Datum: the point where a robot wrist's roll axis (x, forward) and bend axis (y) cross.
- Carries the wrist and houses its drive shafts.
- Rear face at x −262: M6 at y ±50, z ±24; 8 mm dowels at y ±50, in holes reamed H7 in one set-up and held to a position of 0.02. Gears of Ø34 turn on three axes 32 apart in height, within 24 of this face.
- Shaft bearings of Ø32 × 7 on the roll axis start at x −237 and −43.
- Bend reducer: face at y −38, body Ø84 and 6 deep, flange Ø108, eight M5 on a 96 circle.
- Cross-shaft bearings of Ø19 at y 27 to 33 and 45 to 51. A bearing of 25 bore supports the wrist at y 46 to 53.
- Bent 140° either way, the wrist comes within 21.3 of the roll axis at x −64, and within 22.6 at x −98.
- 490 N at the bend axis, with 178 N m about it.
- Gears run in grease; a cap of Ø35 × 7 seals the front at x 36 to 43. 60 a year; one core.

Every bearing and gear here depends on its neighbour's position, so one casting holds all the seats, and they are milled in it. A356 in sand suits the shape and keeps weight off the arm's end.

The wrist's swing sets the waist: it narrows to 52 wide and 40 high, and leaves only 1.3 to the passing wrist, which the first castings must prove. With the shaft's Ø26 bore through it, the waist sees about 226 N m, or 25 MPa. Toward the rear it widens to a Ø128 flange, 12 thick under its screws, with three overlapping pockets of 42 for the gears. At the front a round pad of Ø108 takes the reducer. On the other side a 25 mm journal is left standing for the support bearing, so the wrist is held from both sides. A lip at y 51 stops the cross-shaft bearings. Two grease plugs serve each of the two chambers.

The part in CadQuery (millimetres):

```python
"""Neck. The datum, where the roll and bend axes cross, lies at x = 890 here."""

import math
import cadquery as cq

SIDES = (-1, 1)
FOREARM = 890
STOCK = 3
DRAFT = 1.2
R5 = dict(pcd=96, n=8, m=5, body=84, depth=6)
WRIST_PINION = dict(module=1, teeth=32)
WRIST_OFFSET = WRIST_PINION["module"] * WRIST_PINION["teeth"]
PORT_M = 8
FOREARM_X = (235, 620)
MOTOR_PLATE_T, NECK_SCREWS = 8, [(y, z) for y in (-50, 50) for z in (-24, 24)]
NECK_X = FOREARM_X[1] + MOTOR_PLATE_T
NECK_FLANGE_T = 12
CHAMBER = 24
NECK_DOWEL_Y = 50
DOWEL_D = 8
J5_SEAT = -38
TRUNNION_Y = (46, 53)
CHAMBER_Y = 24
LIP_Y = 51
LIP_D = 15
CROSS_BEARING_D = 19
NECK_BEARING_X = -43
CLEAR = {3: 3.4, 4: 4.5, 5: 5.5, 6: 6.6, 8: 9, 10: 11, 12: 13.5, 16: 17.5}
LEAD, BEARING_GRIP = 0.5, 0.006  # lead-in chamfers; interference of a bearing on a k5 shaft or in an M7 seat
WAYS = {"+X": (1, 0, 0), "-X": (-1, 0, 0), "+Y": (0, 1, 0), "-Y": (0, -1, 0), "+Z": (0, 0, 1), "-Z": (0, 0, -1)}


def facing(way, at=(0, 0, 0)):
    """The plane through a point whose normal is the given way."""
    return cq.Plane(at, xDir=(0, 1, 0) if way[1] == "X" else (1, 0, 0), normal=WAYS[way])


YZ = facing("+X")
WRIST = facing("+Y", (FOREARM, 0, 0))


def wrist(y):
    return FOREARM, y, 0


def spin(profile, plane):
    """Revolves corners (radius, height) about the plane's normal."""
    across = cq.Plane(plane.origin, xDir=plane.xDir, normal=plane.yDir * -1)
    return cq.Workplane(across).polyline(profile).close().revolve(360, (0, 0, 0), (0, 1, 0))


def disc(way, at, d, height, spigot=0):
    """A cylinder that rises the given way from a point, or a ring around a spigot."""
    drawn = cq.Workplane(facing(way, at)).circle(d / 2)
    if spigot:
        drawn = drawn.circle(spigot / 2)
    return drawn.extrude(height)


def bore(way, at, d, height):
    r = d / 2
    return spin([(0, 0), (r, 0), (r, height - LEAD), (r + LEAD, height), (0, height)], facing(way, at))


def pilot(way, at, d, height):
    """A bore that a spigot of that size slides into; those over 100 are circled with an end mill and need more room."""
    return bore(way, at, d + (0.16 if d > 100 else 0.04), height)


def bearing_seat(way, at, d, height):
    return bore(way, at, d - BEARING_GRIP, height)


def section(x, y0, y1, z0, z1, n, slope):
    """The outline across X at x: y0 to y1 wide at height 0, z0 to z1 high. n: 2 an ellipse, 3 full, 6 nearly square. Both halves lean in from the middle by slope, the draft."""
    y, half, edges = (y0 + y1) / 2, (y1 - y0) / 2, []
    for high in (z1, z0):
        lean = min(slope * abs(high), 0.6 * half)
        turns = [k * math.pi / 400 for k in range(401)]
        rise = [abs(math.sin(t)) ** (2 / n) if 0 < k < 400 else 0 for k, t in enumerate(turns)]
        fine = [cq.Vector(x, y + (half - lean * r) * math.copysign(abs(math.cos(t)) ** (2 / n), math.cos(t)), high * r) for t, r in zip(turns, rise)]
        run = [0]
        for a, b in zip(fine, fine[1:]):
            run.append(run[-1] + (b - a).Length)
        points = [fine[0]]
        for k in range(1, 12):
            s = run[-1] * k / 12
            i = max(j for j, length in enumerate(run) if length <= s)
            points.append(fine[i] + (fine[i + 1] - fine[i]) * ((s - run[i]) / (run[i + 1] - run[i])))
        points.append(fine[-1])
        ways = [cq.Vector(0, -lean, way * high).normalized() * (run[-1] / 12) for way in (1, -1)]
        edges.append(cq.Edge.makeSpline(points, tangents=ways, parameters=list(range(13)), scale=False))
    return cq.Wire.assembleEdges(edges)


def even(rows):
    """Rows at even steps, on curves that pass through the given ones and never overshoot them: a loft through uneven sections bulges."""
    steps = [math.hypot(b[0] - a[0], max(abs(v - u) for u, v in zip(a[1:5], b[1:5]))) for a, b in zip(rows, rows[1:])]
    rates = [[(v - u) / h for u, v in zip(a, b)] for a, b, h in zip(rows, rows[1:], steps)]
    slopes = [rates[0], *([2 * p * q / (p + q) if p * q > 0 else 0 for p, q in zip(a, b)] for a, b in zip(rates, rates[1:])), rates[-1]]
    out, count = [], min(max(round(sum(steps) / 15), 20), 40)
    for i in range(count):
        s, k = i * sum(steps) / (count - 1), 0
        while k < len(steps) - 1 and s > steps[k]:
            s, k = s - steps[k], k + 1
        t, h = s / steps[k], steps[k]
        out.append([(1 + 2 * t) * (1 - t) ** 2 * a + t * (1 - t) ** 2 * h * p + t * t * (3 - 2 * t) * b + t * t * (t - 1) * h * q for a, b, p, q in zip(rows[k], rows[k + 1], slopes[k], slopes[k + 1])])
    return out


def body(rows, draft=1.5):
    """A smooth solid along X through rows (x, y0, y1, z0, z1, n)."""
    rows = even(rows)
    near = [(rows[max(k - 1, 0)], rows[min(k + 1, len(rows) - 1)]) for k in range(len(rows))]
    steep = [min(math.hypot(1, max(abs(b[1] - a[1]), abs(b[2] - a[2])) / (b[0] - a[0])), 4) for a, b in near]
    wires = [section(*r, math.tan(math.radians(draft)) * s) for r, s in zip(rows, steep)]
    return cq.Workplane(obj=cq.Solid.makeLoft(wires))


def ridges(plane, r, z0, z1):
    """Draft on the two ends along the plane's normal: each falls away from a ridge in the parting."""
    fall = r * math.tan(math.radians(DRAFT))
    across = cq.Plane(plane.origin, xDir=(0, 0, 1), normal=cq.Vector(0, 0, 1).cross(plane.zDir))
    corners = [(0, z0), (r, z0 + fall), (r, z1 - fall), (0, z1), (-r, z1 - fall), (-r, z0 + fall)]
    return cq.Workplane(across).polyline(corners).close().extrude(r, both=True)


def boss(flank, plane):
    """A turned body whose axis lies in the parting."""
    (r0, z0), (r1, z1) = flank[0], flank[-1]
    turned = spin([(0, z0 - 1), (r0, z0 - 1), *flank[1:-1], (r1, z1 + 1), (0, z1 + 1)], plane)
    return turned.intersect(ridges(plane, max(c[0] for c in flank) + 1, z0, z1))


NECK_ROWS = [(NECK_X + 6, -40, 40, -58, 58, 3), (700, -42, 42, -56, 56, 2.6), (745, -36, 36, -42, 42, 2.5), (792, -26, 26, -20, 20, 3), (872, -26, 26, -20, 20, 3)]

wrist_boss = boss([(54, J5_SEAT - STOCK - 1), (54, -26), (40, -23), (40, 28), (17, 32), (17, TRUNNION_Y[1] + STOCK)], WRIST)
wrist_boss = wrist_boss.edges(cq.selectors.NearestToPointSelector(wrist(28))).fillet(5)

neck_skin = (
    body(NECK_ROWS)
    .union(boss([(64, NECK_X - STOCK - 1), (64, NECK_X + NECK_FLANGE_T + 4)], YZ))
    .union(wrist_boss)
    .union(boss([(27, FOREARM + 20), (27, FOREARM + 46)], YZ))
)

neck_core = (
    disc("+X", (NECK_X - 40, 0, 0), 26, FOREARM + 80 - (NECK_X - 40))
    .union(body([(NECK_X + 42, -32, 32, -48, 48, 2.6), (700, -33, 33, -47, 47, 2.6), (745, -27, 27, -32, 32, 2.5), (778, -17, 17, -15, 15, 2.5)]))
    .union(disc("+Y", wrist(-79), 62, 99))
)

NECK_SEATS = [
    disc("-X", (NECK_X, 0, 0), 140, 8),
    *[disc("-X", (NECK_X + CHAMBER, 0, z), 42, CHAMBER) for z in (-WRIST_OFFSET, 0, WRIST_OFFSET)],
    bearing_seat("-X", (NECK_X + CHAMBER + 8, 0, 0), 32, 8),
    *[
        cq.Workplane(facing(way, (NECK_X + NECK_FLANGE_T + 8, y, 0))).rect(16, 110).extrude(22).edges("|Y").fillet(6)
        for way, y in (("-Y", -44), ("+Y", 44))
    ],
    disc("-Y", wrist(J5_SEAT), 116, 8),
    pilot("-Y", wrist(J5_SEAT + R5["depth"]), R5["body"], R5["depth"]),
    disc("-Y", wrist(CHAMBER_Y), 68, 58),
    bearing_seat("-Y", wrist(LIP_Y), CROSS_BEARING_D, LIP_Y - CHAMBER_Y),  # the lip takes the mitre gear's thrust
    disc("+X", (FOREARM + 43, 0, 0), 56, 12),
    bore("+X", (FOREARM + 20, 0, 0), 35, 23),
    bearing_seat("+X", (FOREARM + NECK_BEARING_X, 0, 0), 32, 16),
    disc("+Y", wrist(TRUNNION_Y[1]), 40, 6),
    disc("+Y", wrist(TRUNNION_Y[0]), 50, 8, spigot=25 + BEARING_GRIP),
    disc("+Y", wrist(TRUNNION_Y[0] - 6), 50, 6, spigot=28.8),
]

neck = neck_skin.cut(neck_core)
for seat in NECK_SEATS:
    neck = neck.cut(seat)

flange = cq.Workplane(facing("+X", (NECK_X, 0, 0)))
neck = neck.cut(flange.pushPoints(NECK_SCREWS).circle(CLEAR[6] / 2).extrude(NECK_FLANGE_T))
neck = neck.cut(flange.pushPoints([(side * NECK_DOWEL_Y, 0) for side in SIDES]).circle(DOWEL_D / 2).extrude(NECK_FLANGE_T))
neck = neck.cut(
    cq.Workplane(facing("+Y", wrist(J5_SEAT)))
    .polarArray(R5["pcd"] / 2, 180 / R5["n"], 360, R5["n"])
    .circle(R5["m"] / 2)
    .extrude(14)
)
neck = neck.cut(disc("+Y", wrist(LIP_Y), LIP_D, TRUNNION_Y[1] - LIP_Y))

# grease ports
for x, radius, depth in ((NECK_X + 8, 64, 12), (FOREARM, 40, 8)):
    for way, side in (("-Z", -1), ("+Z", 1)):
        neck = neck.cut(disc(way, (x, 0, side * (radius - depth)), PORT_M, depth + 2))

result = neck
```
